An infrared sensor in a serving robot looks out through a slot in the body's front. The nearest firm place to fix it is an upright panel some way behind. Design what joins them.

Measure from the panel's front face, at the slot's centre.
- The sensor's mounting face lies 92 mm ahead of the panel, square to the line of sight.
- The sensor stands upright: 4 g, 13 mm wide, with screw holes for M3 at 18.5 mm above and below the centre. It is screwed on from the front.
- The panel is 2 mm thick and has 3.4 mm holes 32 mm to one side, 14 mm above and below the centre. Its screws come from behind.
- Nobody can hold a nut at either end.
- The aim must not tremble as the robot rolls over tile joints.
- Indoors, dry. 60 a year.

With 4 g to carry, stiffness and threads decide, not strength. One strip of 3 mm aluminium, laser-cut and bent twice to a Z, does the whole job. Its foot lies on the panel, its web reaches forward, and its face carries the sensor 92 mm ahead.

The strip is 52 mm wide. That takes the sensor's screws, 37 mm apart, with 7.5 mm to each edge, and makes the web stiff against nodding.

The foot turns to the side where the panel's holes are, and the face turns the other way, across the line of sight. So each pair of screws has a free approach, one from behind and one from the front. All four holes are tapped M3 in the sheet itself: 3 mm gives six turns of thread, so no nuts are needed. They are drilled and tapped after bending, which keeps the bends' scatter out of the sensor's height and sideways place. Its reach and its aim still follow the bends: a face one degree out of square shifts the aim by 14 mm at 0.8 m. So the face is checked before drilling: parallel to the foot, and 92 mm from the foot's back to the face's front.

The model, in OpenSCAD:

```openscad
// Ranger bracket. Reaches from the upright panel to the sensor behind the slot in the body's front.
//
// Ahead is -y and up is z. The panel's front face lies at y = -53, and the slot's centre at x = 0, z = 0.

$fn = 96;
eps = 0.01;

SIDES = [1, -1];  // above and below the centre

RIVET_NUT_HT = 1;  // head thickness
EYE_SLOT_Z = 417;
COVER_T = 2;
THICK = 3;  // the loaded aluminium sheet
POST = 20;
POST_Y = 40;
RANGER_SCREWS = 18.5;
RACK_Y = -POST_Y - POST / 2 - RIVET_NUT_HT;
RANGER_FOOT = [for (side = SIDES) [32, EYE_SLOT_Z + side * 14]];
FRONT_RANGER_Y = -145;
RANGER_BRACKET_WIDE = 52;
SCREW_D = 3;

foot = RACK_Y - COVER_T - THICK / 2;
face = FRONT_RANGER_Y + THICK / 2;
foot_end = 40;
web = 14;
face_end = -8;

function arc(centre, r, from, to) =
    let (steps = $fn / 4)
    [for (i = [0:steps])
        let (a = from + (to - from) * i / steps)
        centre + r * [cos(a), sin(a)]];

// The section of the sheet, with an inside radius of THICK at each bend.
module section() {
    inner = THICK;
    outer = inner + THICK;
    mid = inner + THICK / 2;
    foot_bend = [web + mid, foot - mid];
    face_bend = [web - mid, face + mid];

    polygon(concat(
        [[foot_end, foot + THICK / 2]],
        arc(foot_bend, outer, 90, 180),
        arc(face_bend, inner, 0, -90),
        [[face_end, face + THICK / 2], [face_end, face - THICK / 2]],
        arc(face_bend, outer, -90, 0),
        arc(foot_bend, inner, 180, 90),
        [[foot_end, foot - THICK / 2]]
    ));
}

// A screw hole along y, through the sheet centred at this point.
module bore(at) {
    translate(at)
        rotate([90, 0, 0])
            cylinder(d = SCREW_D, h = THICK + 2 * eps, center = true);
}

difference() {
    linear_extrude(height = RANGER_BRACKET_WIDE, center = true)
        section();

    for (side = SIDES)
        bore([0, face, side * RANGER_SCREWS]);

    for (p = RANGER_FOOT)
        bore([p[0], foot, p[1] - EYE_SLOT_Z]);
}
```
